Each robot has two of these, left and right (600 a year). The plate closes the side of the chassis box, carries the inner side of a track and serves as carrying handle. Positions are (forward of chassis centre, above floor), in mm.
- Box: ends at ±168, from 51 to 112 high.
- Corner blocks, M4: (±158, 95), (±158, 68), (±100, 102), (±100, 60).
- Gear motor at (−130, 78): 25 mm pilot, four M4 on a 35 mm circle. A stub axle in the outer track plate, which carries the sprocket's outer bearing, must line up with it.
- Two spacers that align both plates: 8 mm spigots at (±76, 70).
- Stays with M6 threads: (±46, 90), and the suspension pivot at (0, 34).
- An 8 mm idler axle at height 78 slides from 128 to 136.
- Nozzle pivot: M4 thread needed at (−26, 43).
- Camera and lamp clips, M5: (±45, 144), and a spare place at (0, 144).
- Lift: 120 N, up or sideways. Nothing above 160.

All the interfaces lie in one plane, so handle, box side and pivot tab can be a single 3 mm 5052 plate, laser-cut. Being flat and without countersinks, the same plate serves left and right.

The outline rises from the box to a handle at 150 mm and drops to a tab at 22 mm round the suspension pivot. The grip opening is 24 mm high and 80 long at its top, under a bar 12 mm deep. A sideways lift is the harder one. Spread over the hand, 120 N x 80 / 8 = 1.2 N m on the 9.8 mm³ left at a 5.5 mm hole gives 123 MPa.

The motor pilot and the two spigot holes are reamed, with lead-ins on both faces, because they keep shaft and outer bearing in line. The axle slot is 8.3 mm wide. The nozzle pivot gets a 5.4 mm hole for a pressed-in nut, as 3 mm of aluminium is thin for an M4 thread that is undone in service.

The part in CadQuery (millimetres):

```python
"""Side plate."""

import math
import cadquery as cq

PLATE = 3  # aluminium plate, outer plates
CLEAR = {3: 3.4, 4: 4.5, 5: 5.5, 6: 6.6}  # ISO 273, medium
LEAD_IN = 0.4
BEARING_BORE = 8
SIDES = (1, -1)  # front, rear
BOX_L = 336
FLOOR_Z, DECK_Z = 51, 112  # underside of the floor, top of the deck
BOX_Y = BOX_L / 2
SIDE_SCREWS = ((158, 95), (158, 68), (100, 102), (100, 60))  # (y, z)
HANDLE_Z, HANDLE_FOOT, HANDLE_TOP = 150, 85, 58  # height; half lengths
GRIP_Z, GRIP_FOOT, GRIP_TOP = (114, 138), 54, 40  # its opening
HANDLE_HOLE_Z, HANDLE_HOLE_PITCH = 144, 45
TAB_Z, TAB_ROOT, TAB_TIP = 22, 36, 29  # the tab that carries the swing pivot
HUB_Y, HUB_Z, IDLER_Y = 130, 78, 129
LOCATOR_D = 8
SPACER_Y, SPACER_Z = 76, 70
POST_PIN_Y, POST_PIN_Z = 46, 90
SLOT_W = 8.3
TENSION_BACK = 1  # in reverse the idler comes onto the ends of its slots and frees 1.7 of belt; a tooth needs 7.9 to jump
TENSION_ON = 7  # it takes up 12 of the 13 of belt that both arms free at full bump
SWING_Z = 34
GEAR_PILOT = 25
GEAR_PCD = 35
CLINCH_HOLE = 5.4
SPIGOT_Z = 43
FLOAT_Y = -26


def mirrored(half):
    return [*half, *[(-x, y) for x, y in half[::-1]]]


def bolt_circle(r, start=45):
    return [(r * math.cos(math.radians(start + 90 * k)), r * math.sin(math.radians(start + 90 * k))) for k in range(4)]


LOCATOR_HOLES, PIN_HOLES = [(e * SPACER_Y, SPACER_Z) for e in SIDES], [*[(e * POST_PIN_Y, POST_PIN_Z) for e in SIDES], (0, SWING_Z)]


def idler_slot(to):
    rear = IDLER_Y - TENSION_BACK + (SLOT_W - BEARING_BORE) / 2
    return (
        cq.Workplane("XY")
        .pushPoints([((rear + to) / 2, HUB_Z)])
        .slot2D(to - rear + SLOT_W, SLOT_W)
        .extrude(PLATE)
    )


def make_side_plate():
    """Inner plate of a track unit, with the carrying handle. Its x is the robot's y (forward from the chassis centre), its y the height above the floor."""
    handle = [(HANDLE_FOOT, DECK_Z), (HANDLE_TOP, HANDLE_Z)]
    tab = [(TAB_TIP, TAB_Z), (TAB_ROOT, FLOOR_Z)]
    grip = (
        cq.Workplane("XY")
        .polyline(mirrored([(GRIP_FOOT, GRIP_Z[0]), (GRIP_TOP, GRIP_Z[1])]))
        .close()
        .extrude(PLATE)
        .edges("|Z")
        .fillet(3)
    )
    plate = (
        cq.Workplane("XY")
        .polyline(mirrored([*tab, (BOX_Y, FLOOR_Z), (BOX_Y, DECK_Z), *handle]))
        .close()
        .extrude(PLATE)
        .edges("|Z and (not (<X or >X))")  # all but the corners at the box's ends
        .fillet(6)
        .cut(grip)
    )
    for d, points in (
        (CLEAR[5], [(k * HANDLE_HOLE_PITCH, HANDLE_HOLE_Z) for k in (-1, 0, 1)]),
        (CLEAR[4], [(e * y, z) for e in SIDES for y, z in SIDE_SCREWS]),
        (CLEAR[6], PIN_HOLES),
        (LOCATOR_D, LOCATOR_HOLES),
        (CLINCH_HOLE, [(FLOAT_Y, SPIGOT_Z)]),
        (GEAR_PILOT, [(-HUB_Y, HUB_Z)]),  # the gearbox's pilot
        (CLEAR[4], [(y - HUB_Y, z + HUB_Z) for y, z in bolt_circle(GEAR_PCD / 2)]),
    ):
        plate = plate.cut(cq.Workplane("XY").pushPoints(points).circle(d / 2).extrude(PLATE))
    plate = plate.cut(idler_slot(IDLER_Y + TENSION_ON + 1))

    # lead-ins at both mouths of the pilot and locator holes
    return (
        plate.edges("%CIRCLE")
        .filter(lambda e: any(abs(e.radius() - d / 2) < 0.01 for d in (GEAR_PILOT, LOCATOR_D)))
        .chamfer(LEAD_IN)
    )


result = make_side_plate()
```
